The front of an air gripper has an open cavity, 15 × 28 mm, in which a cam works, and this cover keeps dropped screws and most dirt out of it. Measured from the gripper's axis, it lies in a round recess 38.3 mm across and 1 mm deep, flush with the front, on two M3 countersunk screws opposite each other at 15 mm radius, 45° clockwise from the line of jaw travel as seen from the front. Their tapped holes in the recess's floor are countersunk to 4.4 mm at 90°. Two jaws with 8 mm necks pass through it, coming in to 10 mm from the axis when closed; their inner ends and the cam pass 0.4 and 0.5 mm beneath. It carries no working load, the halls are dry, and the yearly need is 3,000.

With only 1 mm of depth and no load, a flat sheet part is enough. Stainless 304 needs no coating, and laser cutting needs no press tool.

The disc is 38 mm across, 0.15 mm clear all round. Each jaw gets a notch 9 mm wide that starts 9.6 mm from the axis, which leaves 0.5 mm at each side of the neck and 0.4 mm at its inner end when closed. The notch corners have a 0.5 mm radius.

An M3 countersunk head is deeper than the sheet. The holes are therefore 4.7 mm, countersunk to 6 mm, and the head's cone reaches through into the body while its top stays flush. About 1 mm of metal remains between countersink and rim, enough for a cover that only has to stay put.

The part in FreeCAD (millimetres):

```python
"""End plate."""

from math import cos, radians, sin

import FreeCAD as App
import Part
from FreeCAD import Vector

PLATE_D = 38
PLATE_T = 1
NOTCH_W, NOTCH_Y, NOTCH_R = 9, 9.6, 0.5
SCREW_R = 15
SCREW_ANGLE = 45
SCREW_HOLES = [(s * SCREW_R * cos(radians(SCREW_ANGLE)), s * SCREW_R * sin(radians(SCREW_ANGLE))) for s in (1, -1)]
SINK_D = 6
PLATE_HOLE_D = 4.7

# The cylinder's seam is turned into a notch, which removes it
plate = Part.makeCylinder(PLATE_D / 2, PLATE_T).rotated(Vector(0, 0, 0), Vector(0, 0, 1), 90)
for y in (NOTCH_Y, -NOTCH_Y - PLATE_D):
    plate = plate.cut(Part.makeBox(NOTCH_W, PLATE_D, PLATE_T, Vector(-NOTCH_W / 2, y, 0)))

# Upright edges at the inner and outer corners of the notches
corners = [
    e for e in plate.Edges
    if abs(abs(e.CenterOfMass.x) - NOTCH_W / 2) < 1e-6 and abs(e.CenterOfMass.z - PLATE_T / 2) < 1e-6
]
plate = plate.makeFillet(NOTCH_R, corners)

for x, y in SCREW_HOLES:
    hole = Part.makeCylinder(PLATE_HOLE_D / 2, PLATE_T, Vector(x, y, 0))
    # 90 degree countersink: the radius shrinks by as much as the depth grows
    sink = Part.makeCone(SINK_D / 2 - PLATE_T, SINK_D / 2, PLATE_T, Vector(x, y, 0))
    plate = plate.cut(hole).cut(sink)

result = plate
Part.show(result)
```
